Under the 4 mm ABS skin of a robot's nose, something must take the pull of two M4 screws that hold a scanner's foot on top, so that a knock on the scanner, 80 mm up, doesn't crack the plastic. The screws are 15 mm apart, fore and aft, and end 6 mm below the skin. The foot above covers 25 × 42 mm. Measured from the front screw, the skin is flat for 39 mm forward, where a bend begins, and an 8 mm cable hole starts 30 mm behind. There is no room for a spanner underneath. Sixty are needed a year.

ABS under a screw head or a small nut would take the whole pull on a few millimetres. A plate of 50 × 56 mm spreads it over more than two and a half times the foot's area. It reaches 31 mm ahead of the front screw and 25 mm behind it, so it lies flat, 8 mm short of the bend and 5 mm short of the cable hole.

With no room for a spanner, the plate is also the nut. At 6 mm thick it gives each M4 screw one and a half diameters of thread, used to the last turn. It is laser-cut from aluminium 6061-T6 and tapped through. The corners are rounded by 4 mm, so that they don't dig into the skin.

CAD program (build123d, mm):

```python
"""Lidar plate. Spreads a knock on the lidar under the nose.

y runs backward from 24 mm ahead of the front screw; the upper face, z = 6, lies against the skin."""

import functools
from types import SimpleNamespace as Sizes
from build123d import *

PITCH = {3: 0.5, 4: 0.7, 5: 0.8, 6: 1, 8: 1.25, 10: 1.5}
LIDAR_FOOT = 47
LIDAR_FOOT_SCREWS = (24, 39)
LIDAR_PLATE = (50, 56, 6)
Z = Vector(0, 0, 1)


def frame(origin, z_dir, x_dir=None):
    return Location(Plane(origin, x_dir=x_dir, z_dir=z_dir))


def outline(points, plane=Plane.XY):
    """A closed outline of straight lines; a third number rounds that corner."""
    with BuildSketch(plane) as sketch:
        with BuildLine():
            Polyline(*[p[:2] for p in points], close=True)
        make_face()
        for p in points:
            if len(p) > 2:
                fillet(sketch.vertices().sort_by_distance((*p[:2], 0))[0], p[2])
    return sketch.sketch


def turned(points, axis=Axis.Z):
    """A solid of revolution from (radius, z) about Z, or (x, radius) about X."""
    with BuildPart() as part:
        revolve(outline(points, Plane.XZ), axis)
    return part.part


def hole(at, way, d, depth, tap=0, thread=0, sink=0, counterbore=None, ream=False, through=True):
    return Sizes(at=Vector(at), way=Vector(way).normalized(), d=d, depth=depth, tap=tap, thread=thread, sink=sink, counterbore=counterbore, ream=ream, through=through)


def tapped(at, way, m, depth, through=False):
    return hole(at, way, m - PITCH[m], depth if through else depth + 2 * PITCH[m], tap=m, thread=depth, through=through)


@functools.cache
def hole_shape(d, depth, tap, thread, sink, counterbore):
    points = [(0, 0)]
    if sink:
        points += [(sink / 2, 0), (d / 2, (sink - d) / 2)]
    elif counterbore:
        points += [(counterbore[0] / 2, 0), (counterbore[0] / 2, counterbore[1]), (d / 2, counterbore[1])]
    elif tap:
        points += [(tap / 2, 0), (tap / 2, thread)] + [(d / 2, thread)] * (thread < depth)
    else:
        points += [(d / 2, 0)]
    return turned(points + [(d / 2, depth)] * (thread < depth) + [(0, depth)])


def drill(holes):
    """Cuts a list of holes into the part that is being built."""
    add([frame(h.at, h.way) * hole_shape(h.d, h.depth, h.tap, h.thread, h.sink, h.counterbore) for h in holes], mode=Mode.SUBTRACT)


def mirrored(half):
    return half + [(-p[0], *p[1:]) for p in half[::-1]]


def flat(points, thickness, holes=(), windows=()):
    """A piece cut from sheet, on z = 0; holes as (x, y, diameter)."""
    with BuildPart() as sheet:
        with BuildSketch():
            add(outline(points))
            for window in windows:
                add(outline(window), mode=Mode.SUBTRACT)
            for x, y, d in holes:
                with Locations((x, y)):
                    Circle(d / 2, mode=Mode.SUBTRACT)
        extrude(amount=thickness)
    return sheet.part


def lidar_plate_holes():
    return [tapped((0, y, LIDAR_PLATE[2]), -Z, 4, LIDAR_PLATE[2], through=True) for y in LIDAR_FOOT_SCREWS]


drilled = True

wide, long, thick = LIDAR_PLATE
with BuildPart() as plate:
    add(flat(mirrored([(wide / 2, LIDAR_FOOT + 2 - long, 4), (wide / 2, LIDAR_FOOT + 2, 4)]), thick))
    if drilled:
        drill(lidar_plate_holes())

result = plate.part
```
